Technicians reach a humanoid's computer and wiring through its back. This cover closes the lower right quarter. Coordinates: robot's centre on the floor, its right is negative x, y backward.

- Mounting tray: rear face at y −8, M4 threads at (x, z) −116, 1292 and −100, 1112.
- Left-hand cover ends at x 0.5; belt below ends at height 1087, except for a lobe at the side that rises outside the skin to 1123; covers above start at 1326.
- Right flank cover: in place first, ends at y 11.5. Two 3.5 mm tapping screws come inward through it at y −25, heights 1162 and 1312. The inner ends of their seats are at x −127.5 and −142.5, and the flank's edge must be pulled tight there.
- Skin to continue: back at y 107 at height 1150 and y 116 at 1315; side at x −137 and −153.
- Leads bulge to y 80 behind the tray.
- Removable from behind with a hex key once the side screws are out.
- Handling loads, indoors, 20 a year.

Access decides the fastening: two M4 screws from behind, at the tray's threads. Their 13 mm bosses reach in to y −8, and the heads bear on 5 mm floors at the bottom of 8.5 mm wells, so a long key finds them and nothing stands out of the back.

The flank's edge needs something to be pulled against. Two tabs, 6 mm thick and 12 mm high, grow from this cover's side wall and reach forward under the flank to y −30. Each has a 2.7 mm pilot hole at y −25 for the tapping screw.

The cover itself is a 3 mm skin from height 1088 to 1325, with its front edge at y 12.5, so every seam is 1 mm. Its wall lies well behind the leads. Sintered PA12 forms the curve, bosses and tabs in one piece without a mould, which suits 20 a year; it is then filled and painted.

The model, in CadQuery:

```python
"""Right lower back."""

import math
import cadquery as cq

SPINE_Y = 12
WALL = 3
SEAM = 1
CLEAR = {4: 4.5}
HEAD_ROOM = {4: 8.5}


def section(z, half, y0, y1, n, mid):
    """The outline across Z at z: half wide to each side at y = mid, y0 to y1 deep; n (behind, before) is 2 for an ellipse and more for a fuller shape."""
    edges = []
    for high, power in zip((y1 - mid, y0 - mid), n):
        turns = [k * math.pi / 400 for k in range(401)]
        rise = [abs(math.sin(t)) ** (2 / power) if 0 < k < 400 else 0 for k, t in enumerate(turns)]
        fine = [cq.Vector(half * math.copysign(abs(math.cos(t)) ** (2 / power), math.cos(t)), mid + high * r, z) for t, r in zip(turns, rise)]
        run = [0]
        for a, b in zip(fine, fine[1:]):
            run.append(run[-1] + (b - a).Length)
        points = [fine[0]]
        for k in range(1, 12):
            s = run[-1] * k / 12
            i = sum(r <= s for r in run) - 1
            points.append(fine[i] + (fine[i + 1] - fine[i]) * ((s - run[i]) / (run[i + 1] - run[i])))
        points.append(fine[-1])
        ways = [cq.Vector(0, math.copysign(run[-1] / 12, way * high), 0) for way in (1, -1)]
        edges.append(cq.Edge.makeSpline(points, tangents=ways, parameters=list(range(13)), scale=False))
    return cq.Wire.assembleEdges(edges)


def even(rows, count):
    """Rows at even steps, on curves that pass through the given ones and never overshoot them."""
    steps = [math.hypot(b[0] - a[0], max(abs(v - u) for u, v in zip(a[1:], b[1:]))) for a, b in zip(rows, rows[1:])]
    rates = [[(v - u) / h for u, v in zip(a, b)] for a, b, h in zip(rows, rows[1:], steps)]
    slopes = [rates[0], *([2 * p * q / (p + q) if p * q > 0 else 0 for p, q in zip(a, b)] for a, b in zip(rates, rates[1:])), rates[-1]]
    out = []
    for i in range(count):
        s, k = i * sum(steps) / (count - 1), 0
        while k < len(steps) - 1 and s > steps[k]:
            s, k = s - steps[k], k + 1
        t, h = s / steps[k], steps[k]
        out.append([(1 + 2 * t) * (1 - t) ** 2 * a + t * (1 - t) ** 2 * h * p + t * t * (3 - 2 * t) * b + t * t * (t - 1) * h * q for a, b, p, q in zip(rows[k], rows[k + 1], slopes[k], slopes[k + 1])])
    return out


def smooth(rows, n, mid, inset=0, count=12):
    """A flowing solid along Z through rows (z, half width, y0, y1). With an inset it lies that far inside, and runs past both ends."""
    rows = even(rows, count)

    def shift(k, i):
        a, b = rows[max(k - 1, 0)], rows[min(k + 1, count - 1)]
        return inset * math.hypot(1, (b[i] - a[i]) / (b[0] - a[0]))

    inner = [[r[0], r[1] - shift(k, 1), r[2] + shift(k, 2), r[3] - shift(k, 3)] for k, r in enumerate(rows)]
    inner[0][0] -= 0.3 * inset
    inner[-1][0] += 0.3 * inset
    return cq.Workplane(obj=cq.Solid.makeLoft([section(*r, n, mid) for r in inner]))


BOSS = {4: 12}
BOSS_FLOOR = 5
LAP_SCREWS = {"flank": [(135, -25, 1162), (150, -25, 1312)]}
LAP_WALL = 7.5
LAP_TAB = 6

SPINE = 40  # width of the square steel tube that the tray is screwed to
TRAY_BACK = SPINE_Y - SPINE / 2
BACK_BOSSES = {"lower back": [(116, 1292), (100, 1112)]}
TORSO_ROWS = [(1080, 135, -118, 106), (1150, 137, -121, 107), (1230, 142, -125, 111), (1315, 153, -130, 116), (1360, 174, -136, 119), (1410, 195, -141, 122), (1455, 201, -142, 123), (1505, 200, -141, 123), (1575, 196, -139, 121)]
TORSO_MID = 4
TORSO_FULLNESS = (2.5, 2.1)
TORSO_FOOT = 1088
RIB_Z = 1325


def torso_solid(inset=0):
    return smooth(TORSO_ROWS, TORSO_FULLNESS, TORSO_MID, inset, 16)


def block(xs, ys, zs):
    (x0, x1), (y0, y1), (z0, z1) = xs, ys, zs
    return cq.Workplane("XY", origin=(x0, y0, z0)).box(x1 - x0, y1 - y0, z1 - z0, centered=False)


def rods(d, spots, y, length):
    """Round bars along Y that start at y, at the spots (x, z)."""
    return cq.Workplane("XZ", origin=(0, y, 0)).pushPoints(spots).circle(d / 2).extrude(-length)


def torso_panel(xs, zs, bosses, within):
    """A piece of the torso's wall behind the side seam, with the bosses that reach to the tray."""
    return (
        block(xs, (SPINE_Y + SEAM / 2, 200), zs)
        .intersect(torso_solid())
        .cut(torso_solid(WALL))
        .union(rods(BOSS[4] + 1, bosses, TRAY_BACK, 200).intersect(within))
        # Clearance holes through the floor of each boss, and the wells that their heads go down
        .cut(rods(CLEAR[4], bosses, TRAY_BACK, BOSS_FLOOR))
        .cut(rods(HEAD_ROOM[4], bosses, TRAY_BACK + BOSS_FLOOR, 160))
    )


def lap_tabs(part, seats, root, within):
    """Adds the tab that each side screw goes into; it grows from the wall between the two y of root."""
    for x, y, z in seats:
        face, zs = x - LAP_WALL, (z - LAP_TAB, z + LAP_TAB)
        part = (
            part.union(block((face - LAP_TAB, face), (y - 5, root[1]), zs))
            .union(block((face, face + 12), root, zs).intersect(within))
            .cut(cq.Workplane("YZ", origin=(face, y, z)).circle(2.7 / 2).extrude(-LAP_TAB))
        )
    return part


def make_left_lower_back():
    within = torso_solid(WALL / 2)
    panel = torso_panel((SEAM / 2, 220), (TORSO_FOOT, RIB_Z), BACK_BOSSES["lower back"], within)
    return lap_tabs(panel, LAP_SCREWS["flank"], (SPINE_Y + SEAM, SPINE_Y + 13), within)


def make_right_lower_back():
    return make_left_lower_back().mirror("YZ")


result = make_right_lower_back()
```
